This tub closes the underside of a small indoor sorting robot, keeps lint off its motors and meets an upper shell 44 mm above the floor, where the plan is a 241 mm circle cut by flats 210 apart. From the floor under the axle's middle, with y to the tail, it takes a chassis at z 14 on M3 at (±75, ±50), the upper shell's M3 at (±61.3, -96.1) and (±94.5, 63.7), a tag reader at z 13.5 on (±18, ±9), a range sensor at z 22 on (±13, -110.3) looking forward at z 40 to 48.5, and a contact block 52 wide above z 21 with a 2 mm flange 62 wide at y 110.3. Wheels of 72 x 14 turn at z 36 with outer faces at x ±104.5 and 50 mm motors behind, castors sweep 37 mm circles at y -91 and 93, a driver reaches up at x -19 and 34, y ±82, mat steps reach 2.5 mm, and 1,000 are needed yearly.

So many bosses, pockets and openings on one skin, 1,000 times a year, call for a moulding. ABS takes the knocks, and a two-plate mould parted at the seam forms everything with 1° of draft on the skin.

- **Belly:** it lies 7 above the floor and rises at 5° toward nose and tail, so a 2.5 step passes under it.
- **Walls:** 3 thick, with a 2.5 floor and two long floor ribs.
- **Pillars:** 8 across for the upper shell's inserts. Cores from below stop them sinking and leave 2.5 under each insert's hole.
- **Wheel wells:** open below and at the side, so a wheel comes off from outside. Thin guards behind them leave 1 below and 2.5 beside each motor to hold back lint.
- **Openings:** 41 for the castors, 2 clear of their sweep, and 9 for the driver.
- **Seam:** a rebate 2.2 deep takes the upper shell's lip with 0.2 of play.

CAD program (CadQuery, mm):

```python
"""Lower shell."""

import cadquery as cq
from math import cos, radians, sin, tan

BODY_R, BODY_HALF = 120.5, 105  # a circle cut by two flats, at the seam
BELLY_Z = 7
SEAM_Z = 44
WALL, FLOOR, DRAFT, EDGE_R, CORNER_BLEND = 3, 2.5, 1, 2, 4
RAMP_Y, RAMP_ANGLE = 74, 5  # the belly rises to nose and tail
LAP, LAP_WALL, LAP_PLAY = 2, 1.3, 0.2
ARCH_HALF = 41.5
ARCH_WALL = 4.3
GUARD_X, GUARD_Y, GUARD_WALL, GUARD_HOLE_R = 87, 47, 1.4, 27  # walls round the wheel wells
EYE_W = 5
EYE_LOW = 39.5
NOTCH_ANGLES = (-57.5, -122.5, 34, 146)
NOTCH_R = 114
PILLAR_D = 8
INSERT_D, ACCESS_D, CASTOR_HOLE_D = 4, 9, 41
POST_XS = (-19, 34)
ARM_Y = 82
AXLE_Z = 36
CHASSIS_Z = 14
CHASSIS_SCREWS = [(x, y) for x in (-75, 75) for y in (-50, 50)]
CASTOR_YS = (-91, 93)  # far enough out that a parcel in a corner of the tray doesn't tip the robot
EYE_Y = -110.3
EYE_SEAT = 22
EYE_SCREWS = [(-13, EYE_Y), (13, EYE_Y)]
READER_Z = 13.5
READER_SCREWS = [(-18, -9), (18, -9), (-18, 9), (18, 9)]
DOCK_HALF = 26
DOCK_Z = 21
DOCK_Y = 110.3
DOCK_FLANGE = 31


def slope(angle):
    return tan(radians(angle))


def polar(r, angle, centre=(0, 0)):
    return centre[0] + r * cos(radians(angle)), centre[1] + r * sin(radians(angle))


def at_y(y):
    """A plane across the robot, with x to the right and z up; it faces the nose."""
    return cq.Workplane("XZ", origin=(0, y, 0))


def outline(points):
    """A closed outline through (x, y) or (x, y, corner radius)."""
    wire = cq.Wire.makePolygon([cq.Vector(p[0], p[1], 0) for p in points], close=True)
    sketch = cq.Sketch().face(wire)
    for x, y, r in (p for p in points if len(p) == 3):
        sketch = sketch.vertices(cq.selectors.NearestToPointSelector((x, y, 0))).fillet(r).reset()
    return sketch


def mirrored(half):
    """The whole of an outline whose right half is given."""
    return [*half, *((-p[0], *p[1:]) for p in reversed(half))]


def prism(points, plane, length, both=False, taper=0):
    return plane.placeSketch(outline(points)).extrude(length, both=both, taper=taper)


def peg(d, z0, z1, draft=DRAFT):
    """A round boss or core pin that is d across at z0 and grows by its draft toward z1."""
    section = [(0, z0), (d / 2, z0), (d / 2 + abs(z1 - z0) * slope(draft), z1), (0, z1)]
    return cq.Workplane("XZ").polyline(section).close().revolve(360, (0, 0, 0), (0, 1, 0))


def blade(length, wall, z0, z1, draft=0.5):
    """A rib that is length (in x) by wall (in y) at its edge z0 and grows toward its root z1."""
    grow = 2 * abs(z1 - z0) * slope(draft)
    return (
        cq.Workplane("XY", origin=(0, 0, z0))
        .rect(length, wall)
        .workplane(offset=z1 - z0)
        .rect(length + grow, wall + grow)
        .loft()
    )


def placed(body, points):
    """Copies of a body at the given points."""
    return cq.Workplane("XY").pushPoints(points).eachpoint(lambda loc: body.val().moved(loc))


def both_sides(body):
    """A body on the left and its twin on the right, half a turn round z."""
    return body.union(body.rotate((0, 0, 0), (0, 0, 1), 180))


def hull(inset, z0, z1):
    """The body's plan, inset from its skin, from z0 down to z1; it draws in toward z1."""
    inset -= (z0 - SEAM_Z) * slope(DRAFT)
    plan = (
        cq.Sketch()
        .circle(BODY_R - inset)
        .rect(2 * (BODY_HALF - inset), 3 * BODY_R, mode="i")
        .vertices()
        .fillet(CORNER_BLEND)
        .reset()
    )
    down = cq.Plane(origin=(0, 0, z0), xDir=(1, 0, 0), normal=(0, 0, -1))
    return cq.Workplane(down).placeSketch(plan).extrude(z0 - z1, taper=DRAFT)


def eye(end):
    """The half of the nose's slot that lies in the lower shell, open to the seam."""
    start = SEAM_Z + LAP + 1
    half = [(EYE_W / 2 + 0.1, start), (EYE_W / 2 - 0.05, end, EYE_W / 2 - 0.15)]
    return prism(mirrored(half), at_y(-BODY_R + WALL), WALL + 1, both=True)


def guard(root):
    """The lint guard round the left wheel's well, from the seam to its root."""
    edge = SEAM_Z - 0.2
    far = BODY_HALF - WALL / 2 - 0.9
    side = blade(far - GUARD_X, GUARD_WALL, edge, root)
    hole = mirrored([(GUARD_HOLE_R + 0.6, SEAM_Z + 1), (GUARD_HOLE_R, AXLE_Z + 1 - GUARD_HOLE_R, GUARD_HOLE_R - 2)])
    return (
        blade(GUARD_WALL, 2 * GUARD_Y + GUARD_WALL, edge, root)
        .translate((GUARD_X, 0, 0))
        .union(placed(side, [((GUARD_X + far) / 2, y) for y in (-GUARD_Y, GUARD_Y)]))
        .cut(prism(hole, cq.Workplane("YZ", origin=(GUARD_X, 0, 0)), 3, both=True))
    )


def jamb(root):
    """The left wall is thicker round the wheel's arch, from the seam to its root."""
    return blade(2, 2 * GUARD_Y, SEAM_Z, root, DRAFT).translate((BODY_HALF - ARCH_WALL + 1, 0, 0))


def tub(inset, floor, top, edge):
    """The lower shell's outside or its room: the plan on a belly that rises to nose and tail."""
    rise = (BODY_R + 5 - RAMP_Y) * slope(RAMP_ANGLE)
    side = mirrored([(RAMP_Y, floor, 100), (BODY_R + 5, floor + rise), (BODY_R + 5, top + 1)])
    return (
        hull(inset, top, 0)
        .intersect(prism(side, cq.Workplane("YZ"), BODY_R, both=True))
        .faces()
        .filter(lambda f: f.normalAt().z < -0.9)
        .edges("not |X")
        .fillet(edge)
    )


def lower_skin():
    """The lower shell's outside, with its wheel wells and the cores under its pillars."""
    well = [(GUARD_X + 1.6, -ARCH_HALF - 0.7, 2), (BODY_R, -ARCH_HALF - 0.7), (BODY_R, ARCH_HALF + 0.7), (GUARD_X + 1.6, ARCH_HALF + 0.7, 2)]
    return (
        tub(0, BELLY_Z, SEAM_Z, EDGE_R)
        .cut(both_sides(prism(well, cq.Workplane("XY", origin=(0, 0, BELLY_Z - 1)), SEAM_Z, taper=DRAFT)))
        .cut(placed(peg(4.2, SEAM_Z - 11, 0, 0.5), [polar(NOTCH_R, angle) for angle in NOTCH_ANGLES]))
    )


def make_lower_shell():
    floor, root = BELLY_Z + FLOOR, BELLY_Z + 1
    pillars = [polar(NOTCH_R, angle) for angle in NOTCH_ANGLES]
    rebate = (  # for the upper shell's lip
        hull(WALL - LAP_WALL - LAP_PLAY, SEAM_Z + 1, SEAM_Z - LAP - LAP_PLAY)
        .cut(cq.Workplane("XY").box(3 * BODY_R, 2 * GUARD_Y + 3, 4 * LAP).translate((0, 0, SEAM_Z)))
        .cut(cq.Workplane("XY").box(2 * DOCK_FLANGE + 8, 30, 4 * LAP).translate((0, BODY_R, SEAM_Z)))
    )
    room = (
        tub(WALL, floor, SEAM_Z + 1, 1)
        .union(rebate)
        .cut(placed(peg(PILLAR_D, SEAM_Z, root, 0.5), pillars))
        .cut(both_sides(guard(root)))
        .cut(both_sides(jamb(root)))
        .cut(placed(peg(PILLAR_D, CHASSIS_Z, root), CHASSIS_SCREWS))
        .cut(placed(peg(5, READER_Z, root), READER_SCREWS))
        .cut(placed(peg(4.6, EYE_SEAT, root, 0.5), EYE_SCREWS))
        .cut(placed(blade(150, 1.4, CHASSIS_Z - 2.2, root), [(0, y) for y in (-52, 52)]))  # floor ribs
    )
    for side in (-1, 1):  # the pockets that take the contact carrier's flange
        room = room.cut(
            blade(6.4, 1.4, SEAM_Z - 2, root).translate((side * (DOCK_FLANGE - 1.2), DOCK_Y - 1.1, 0))
        ).cut(
            blade(1.4, 7.6, SEAM_Z - 2.5, root).translate((side * (DOCK_FLANGE + 1.2), DOCK_Y + 2.3, 0))
        )

    shell = lower_skin().cut(room).cut(eye(EYE_LOW))
    # window for the charging contacts
    window = mirrored([(DOCK_HALF + 0.25, DOCK_Z), (DOCK_HALF + 0.65, SEAM_Z + 1)])
    shell = shell.cut(prism(window, at_y(BODY_R + 1), 9))
    # openings for the castors, and for the driver that reaches the tray's screws
    shell = shell.cut(placed(peg(CASTOR_HOLE_D, 0, floor + 5), [(0, y) for y in CASTOR_YS]))
    shell = shell.cut(placed(peg(ACCESS_D, 0, floor + 3), [(x, y) for x in POST_XS for y in (-ARM_Y, ARM_Y)]))
    # seats for heat-set inserts, and pilot holes for the screws of reader and range sensor
    pillar_seat = cq.Workplane("XY").cylinder(2 * 8.5, INSERT_D / 2)
    chassis_seat = cq.Workplane("XY").cylinder(2 * 5.2, INSERT_D / 2)
    pilot = cq.Workplane("XY").cylinder(2 * (READER_Z - BELLY_Z), 0.85)
    return (
        shell.cut(placed(pillar_seat, [(x, y, SEAM_Z) for x, y in pillars]))
        .cut(placed(chassis_seat, [(x, y, CHASSIS_Z) for x, y in CHASSIS_SCREWS]))
        .cut(placed(pilot, [(x, y, READER_Z) for x, y in READER_SCREWS] + [(x, y, EYE_SEAT) for x, y in EYE_SCREWS]))
    )


result = make_lower_shell()
```
